This socket joins a drone's landing leg to its 1.6 mm belly plate. Take the point where the leg's axis meets the plate as datum: the leg leans outward 17.5° and is a 16 mm tube with a 13 mm bore, give or take 0.1 mm, with a 2.7 mm cross hole 9 mm from its end, running fore and aft. The plate has 2.7 mm holes on 25 mm (across) × 27 mm (fore and aft), centred 0.5 mm outboard, and two 3 mm holes on the centre line, 25 mm apart. A 10 mm rail runs fore and aft, its axis 12.5 mm inboard and 13 mm off the plate. Landing puts 53 N on the leg 167.5 mm along it, up to 113 mm fore or aft. Owners change legs outdoors with hand tools. Yearly need: 40,000.

The tube may be tight or loose, yet the leg must not rock and the owner must be able to pull it out. So the socket is a PA6-GF30 moulding with a 16 mm deep seat that has the tube's own size across, where the leg's lean tilts it, and 0.3 mm extra along the cross screw.

The screw's nut lies in a window against the tube and draws it into the seat, which swells a loose tube sideways until it is tight. Inside the bore, a tongue of two blades, 1.4 mm thick at the tip, stands astride the screw with 0.2 mm of play and stops the squeeze before the tube splits. A landing at the far end tilts the leg along the screw instead, with up to 6.0 N m. Tightened to 0.15 N m, the screw pulls with 300 N, 7 to 9 mm from the seat's ends, and so holds only 2.1 to 2.7 N m. Beyond that the leg rocks until its bore meets the tongue, 0.1 mm away: about half a degree, or 1.4 mm at the skid. So the part as drawn misses the need that the leg must not rock. The cup, its seat and the tongue must be 14 mm longer, with a second screw and nut 14 mm beyond the first, and the leg needs a second cross hole to suit, 23 mm from its end. At 300 N each, the two screws then hold at least 300 × (7 + 21) = 8.4 N m, more than the landing's 6.0 N m.

The cup is 19.8 mm outside, which leaves 0.9 mm to the rail. The flange holds four moulded-in brass inserts. A landing at the far end gives 53 × 113 = 6.0 N m, about 100 N on each of two inserts over a 30 mm lever; the leg's lean adds 53 × 50 = 2.7 N m across the flange. Two tapered pins locate the flange on the plate.

The part in CadQuery (millimetres):

```python
"""Leg socket."""

from math import cos, radians, tan
import cadquery as cq

DRAFT = 1.0
FINE_DRAFT = 0.6
LEAD_IN = 0.4
SCREW_HOLE = 2.7
HEAD_SEAT_D = 5.2
SEAT_DEPTH = 6.0
NUT_POCKET_AF = 5.2
INSERT_D = 3.5
FOOT_INSERT_L = 4.0
INSERT_GROOVE_D = 3.0
INSERT_GROOVE_W = 1.0
INSERT_COLLAR = 0.5
SPIGOT_H = 1.4
LEG_D = 16.0
LEG_BORE = 13.0  # a wall that bears the socket's pinch in a knock
LEG_X = 42.5
SPLAY = 17.5
FLANGE_T, FLANGE_X, FLANGE_PITCH, FLANGE_LOBE_R = FOOT_INSERT_L, 43.0, (25.0, 27.0), 3.3
FLANGE_WAIST, FLANGE_SCOOP_R = 12.2, 11.0
DOWEL_D = 2.8
DOWEL_TIP_D = 1.8
CUP_D, CUP_H, CUP_FLOOR, CUP_RELIEF_D, CUP_FILLET, RIM_R = 19.8, 20.5, 4.5, 12.0, 2.0, 0.6
SEAT_ROOM = 0.3  # the seat has the tube's size across, where the leg's lean tilts it, and is longer toward the nut
CROSS_AT, CROSS_SEAT_Y, CROSS_WINDOW_Y = 13.5, 9.4, -6.8
TONGUE_H, TONGUE_T, TONGUE_GAP, TONGUE_PLAY = 17.0, 1.4, 2.9, 0.2  # a fork in the tube's bore, astride the screw, stops the screw's squeeze before it splits the tube

FLANGE_SPOTS = [(FLANGE_X - LEG_X + s * FLANGE_PITCH[0] / 2, t * FLANGE_PITCH[1] / 2) for s in (1, -1) for t in (1, -1)]
DOWEL_SPOTS = [(FLANGE_X - LEG_X + s * FLANGE_PITCH[0] / 2, 0) for s in (1, -1)]


def lean(part):
    """A part from the upright z axis onto the leg's axis."""
    return part.rotate((0, 0, 0), (0, 1, 0), SPLAY)


def insert_body(length):
    """An insert before it is bored, from z = 0 downward: a collar and a straight knurl of 12 teeth each side of a groove."""
    groove = cq.Workplane().circle(INSERT_GROOVE_D / 2).extrude(-length)
    hexagon = cq.Workplane().polygon(6, INSERT_D - 0.04).extrude((INSERT_GROOVE_W - length) / 2)
    collar = cq.Workplane().circle(INSERT_D / 2).extrude(-INSERT_COLLAR)
    end = hexagon.union(hexagon.rotate((0, 0, 0), (0, 0, 1), 30)).union(collar)
    return groove.union(end).union(end.mirror("XY", (0, 0, -length / 2)))


def screw_way(head, nut):
    """Along z: the head's seat from z = head upward, a clearance hole, and the nut's pocket from z = nut downward."""
    seat = cq.Workplane(origin=(0, 0, head)).circle(HEAD_SEAT_D / 2).extrude(SEAT_DEPTH)
    hole = cq.Workplane(origin=(0, 0, nut)).circle(SCREW_HOLE / 2).extrude(head - nut)
    pocket = (
        cq.Workplane(origin=(0, 0, nut - SEAT_DEPTH))
        .polygon(6, (NUT_POCKET_AF + 2 * SEAT_DEPTH * tan(radians(DRAFT))) / cos(radians(30)))
        .extrude(SEAT_DEPTH, taper=DRAFT)
    )
    return hole.union(seat).union(pocket)


def socket_body():
    """A cup leaning out of a four-lobed flange, which is drafted both ways from y = 0."""
    (x, y), middle, slope = (p / 2 + FLANGE_LOBE_R for p in FLANGE_PITCH), FLANGE_X - LEG_X, tan(radians(FINE_DRAFT))
    ridge = FLANGE_T + (FLANGE_PITCH[1] / 2 - INSERT_D) * slope
    scoops = (
        cq.Workplane()
        .pushPoints([(middle, s * (FLANGE_WAIST + FLANGE_SCOOP_R)) for s in (1, -1)])
        .circle(FLANGE_SCOOP_R)
        .extrude(ridge + 1)
    )
    roof = (
        cq.Workplane("YZ")
        .polyline([(-y, 0), (y, 0), (y, ridge - y * slope), (0, ridge), (-y, ridge - y * slope)])
        .close()
        .extrude(2 * x, both=True)
    )
    flange = (
        cq.Workplane(origin=(middle, 0, 0))
        .polyline([(x + y * slope, 0), (x, y), (-x, y), (-x - y * slope, 0), (-x, -y), (x, -y)])
        .close()
        .extrude(ridge + 1)
        .cut(scoops)
        .edges("|Z")
        .edges(">Y or <Y")
        .fillet(FLANGE_LOBE_R)
        .intersect(roof)
    )
    cup = lean(cq.Workplane(origin=(0, 0, -CUP_FLOOR)).circle(CUP_D / 2).extrude(CUP_H + CUP_FLOOR))
    cup = cup.cut(cq.Workplane().rect(2 * CUP_D, 2 * CUP_D).extrude(-CUP_H))
    body = (
        flange.union(cup)
        .edges()
        .filter(lambda e: e.geomType() == "ELLIPSE" and abs(e.Center().z - ridge) < 1 and abs(e.Center().y) < CUP_D / 2)
        .fillet(CUP_FILLET)
    )
    body = body.faces(">Z").edges().fillet(RIM_R)
    dowel = cq.Workplane(
        obj=cq.Solid.makeCone(DOWEL_TIP_D / 2, DOWEL_D / 2, SPIGOT_H, cq.Vector(0, 0, -SPIGOT_H), cq.Vector(0, 0, 1))
    )
    for spot in DOWEL_SPOTS:
        body = body.union(dowel.translate((*spot, 0)))
    return body


def socket_tongue():
    """Two blades along y, whose ends follow the leg's bore."""
    r = (LEG_BORE - TONGUE_PLAY) / 2
    envelope = (
        cq.Workplane("XZ")
        .polyline([(0, -CUP_FLOOR), (r, -CUP_FLOOR), (r, TONGUE_H - 2 * LEAD_IN), (r - LEAD_IN, TONGUE_H), (0, TONGUE_H)])
        .close()
        .revolve(360, (0, 0, 0), (0, 1, 0))
    )
    return (
        cq.Workplane(origin=(0, 0, TONGUE_H))
        .rarray(TONGUE_GAP + TONGUE_T, 1, 2, 1)
        .rect(TONGUE_T, LEG_D)
        .extrude(-TONGUE_H - CUP_FLOOR, taper=-FINE_DRAFT)
        .intersect(envelope)
    )


def socket_bore():
    """The parallel seat of the 16 mm leg tube with its lead-in and its shoulder, and the relief under that, round the tongue."""
    mouth = (0, -SEAT_ROOM / 2, CUP_H - LEAD_IN)
    seat = cq.Workplane(origin=mouth).slot2D(LEG_D + SEAT_ROOM, LEG_D, 90).extrude(CUP_FLOOR + LEAD_IN - CUP_H)
    lead_in = cq.Workplane(origin=mouth).slot2D(LEG_D + SEAT_ROOM, LEG_D, 90).extrude(2 * LEAD_IN, taper=-45)
    relief = cq.Workplane(
        obj=cq.Solid.makeCone(
            CUP_RELIEF_D / 2 - 0.2, CUP_RELIEF_D / 2, 2 * CUP_FLOOR, cq.Vector(0, 0, -CUP_FLOOR), cq.Vector(0, 0, 1)
        )
    )
    return lean(seat.union(lead_in).union(relief).cut(socket_tongue()))


cross_screw = lean(
    screw_way(CROSS_SEAT_Y, CROSS_WINDOW_Y).rotate((0, 0, 0), (1, 0, 0), -90).translate((0, 0, CROSS_AT))
)
foot_insert = insert_body(FOOT_INSERT_L).rotate((0, 0, 0), (0, 1, 0), 180)

socket = socket_body().cut(socket_bore()).cut(cross_screw)
for spot in FLANGE_SPOTS:
    socket = socket.cut(foot_insert.translate((*spot, 0)))

result = socket
```
